An oven door hangs on two hinges, 193 mm apart, and I need the half that belongs to the door. At 400 ovens a year that is 800 pieces. It stays visible and is cleaned with alcohol.

Take the pin's axis and the hinge's mid-height as datums. The upright pin is 3.6 mm in diameter and holds 38.4 mm between its caps. The cabinet's half has three knuckles, 7.6 mm high and 7.6 mm in diameter, at mid-height and 15.2 mm above and below. Its plate lies 4.4 mm behind the axis and reaches 8.5 mm away from the door.

The door's edge is 17 mm to the side of the axis. It is 1.21 mm sheet steel, flat from 0.7 to 19.3 mm behind the axis. The cabinet's front is 6.3 mm behind the axis, and its opening leaves a 6 mm gap beside the door. The door must swing at least 160°.

With 150 N pressed down on the handle, 252 mm from the pin, each hinge takes 150 x 252 / 193 = 196 N across the door.

The pin stands in front of the cabinet, while the flat place given on the door is its edge, inside a 6 mm gap. So the leaf is cranked. It runs from the pin across the front of the cabinet's edge, then turns back 21 mm along the door's edge. There it takes up 1.9 mm of the gap and has about 16 x 38 mm of contact for spot welds.

It is laser-cut from 1.9 mm stainless 304, curled, folded and polished. Two knuckles, 7.3 mm high, fit between the cabinet's three with 0.15 mm at each end. The bore is 3.8 mm, which gives 0.2 mm of play.

The pull acts 2.85 mm from the middle of the sheet. Shared by both knuckles, it makes 196 x 2.85 / (14.6 x 1.9² / 6) = 64 MPa in bending.

The front web's outer face is 3.8 mm from the axis. With the door turned right round, it passes the cabinet's plate by 0.6 mm and meets the plate's far edge at 184°, which is the open stop.

The model, in CadQuery:

```python
"""Door leaf. The cranked leaf on the door's edge, with two knuckles round the z axis."""

import math

import cadquery as cq

DOOR = 250
PIN_X = -142
LEAF_T = 1.9
CURL_R = 1.9
BARREL = 38
KNUCKLE = BARREL / 5


def polar(r, angle):
    """Point at a radius and an angle in degrees round the pin."""
    a = math.radians(angle)
    return r * math.cos(a), r * math.sin(a)


edge, face = -DOOR / 2 - PIN_X, -CURL_R - LEAF_T
start, angle = -15, 285
middle = start + angle / 2

leaf = (
    cq.Workplane("XY")
    # folded sheet, the outer radius is 2 t
    .moveTo(0, face)
    .lineTo(edge - 2 * LEAF_T, face)
    .tangentArcPoint((edge, face + 2 * LEAF_T), relative=False)
    .lineTo(edge, face + 21)
    .lineTo(edge - LEAF_T, face + 21)
    .lineTo(edge - LEAF_T, face + 2 * LEAF_T)
    .tangentArcPoint((edge - 2 * LEAF_T, face + LEAF_T), relative=False)
    .lineTo(0, face + LEAF_T)
    # sheet curled round the pin
    .threePointArc(polar(CURL_R, middle), polar(CURL_R, start))
    .lineTo(*polar(CURL_R + LEAF_T, start))
    .threePointArc(polar(CURL_R + LEAF_T, middle), (0, face))
    .close()
    .extrude(BARREL / 2, both=True)
)

gaps = (
    cq.Workplane("XY")
    .pushPoints([(0, 0, n * KNUCKLE) for n in (-2, 0, 2)])
    .box(9, 9, KNUCKLE + 0.3)
)

result = leaf.cut(gaps)
```
